- Purpose: draw a finger clamp down onto a cutting insert and lift it again without a spring, in as few turns as possible.
- All heights are from the insert's top face, with the clamp tight.
- Clamp: M5 x 0.8 left-hand thread from +4.2 to −4.5 mm; its top is at +4.8 mm and the screw must stay below that.
- Tool body: M5 x 0.8 right-hand thread from −6.3 mm, open at the underside about 15 mm down.
- Tightened through the clamp from above with a hex key to 3 N m, giving a pull of about 2,900 N.
- Surroundings: emulsion and chips.
- 3,000 needed a year.

With opposite threads at its two ends, one turn moves the clamp two pitches, 1.6 mm, in either direction. Ordinary stock screws have one hand of thread, so it is turned from 42CrMo4 bar, one thread in each set-up, then broached, hardened and blackened.

It is 17 mm long. With its top at +4.2 mm it ends at −12.8 mm, inside the body, with about 6 mm of full thread engaged there and 6.5 mm in the clamp.

Between the threads is a plain neck, 3.9 mm across and 2 mm long, where both threading tools run out. It is the thinnest solid section and carries 2,900 / 11.9 = 240 MPa in tension.

The socket takes a 2.5 mm key, 3 mm deep. A 3 mm key would leave about 0.25 mm of steel between its corners and the thread's root; this one leaves 0.5 mm.

The part in CadQuery (millimetres):

```python
"""Clamp screw; z = 0 is its top, which is at +4.2 mm in the brief's heights."""

import cadquery as cq
from math import radians, tan

THREAD_D = 5
UNDERCUT_D = 3.9
THREAD_CHAMFER = 0.5
SCREW_KEY = 2.5
SCREW_L, SCREW_THREAD_L, SCREW_SOCKET = 17, 7.5, 3
KEY_PLAY, CHIP_ROOM = 0.05, 0.5


def pilot_hole(key, depth):
    """Diameter, and depth to the drill's point, of the hole under a broached socket."""
    d = key + 2 * KEY_PLAY
    return d, depth + CHIP_ROOM + d / 2 / tan(radians(59))


def socket(key, depth):
    """Hexagon socket for an ISO 2936 key."""
    d, point = pilot_hole(key, depth)
    room = (
        cq.Workplane("XZ")
        .polyline([(0, 0), (0, -point), (d / 2, -depth - CHIP_ROOM), (d / 2, 0)])
        .close()
        .revolve(360, (0, 0, 0), (0, 1, 0))
    )
    hexagon = (
        cq.Workplane("XY")
        .polygon(6, key + KEY_PLAY, circumscribed=True)
        .extrude(-depth)
        .rotate((0, 0, 0), (0, 0, 1), 30)
    )
    return room.union(hexagon)


thread, neck = THREAD_D / 2, UNDERCUT_D / 2
screw = (
    cq.Workplane("XZ")
    .polyline([
        (0, 0),
        (0, -SCREW_L),
        (thread - THREAD_CHAMFER, -SCREW_L),
        (thread, THREAD_CHAMFER - SCREW_L),
        (thread, SCREW_THREAD_L - (thread - neck) - SCREW_L),
        (neck, SCREW_THREAD_L - SCREW_L),
        (neck, -SCREW_THREAD_L),
        (thread, thread - neck - SCREW_THREAD_L),
        (thread, -THREAD_CHAMFER),
        (thread - THREAD_CHAMFER, 0),
    ])
    .close()
    .revolve(360, (0, 0, 0), (0, 1, 0))
    .cut(socket(SCREW_KEY, SCREW_SOCKET))
)

result = screw
```
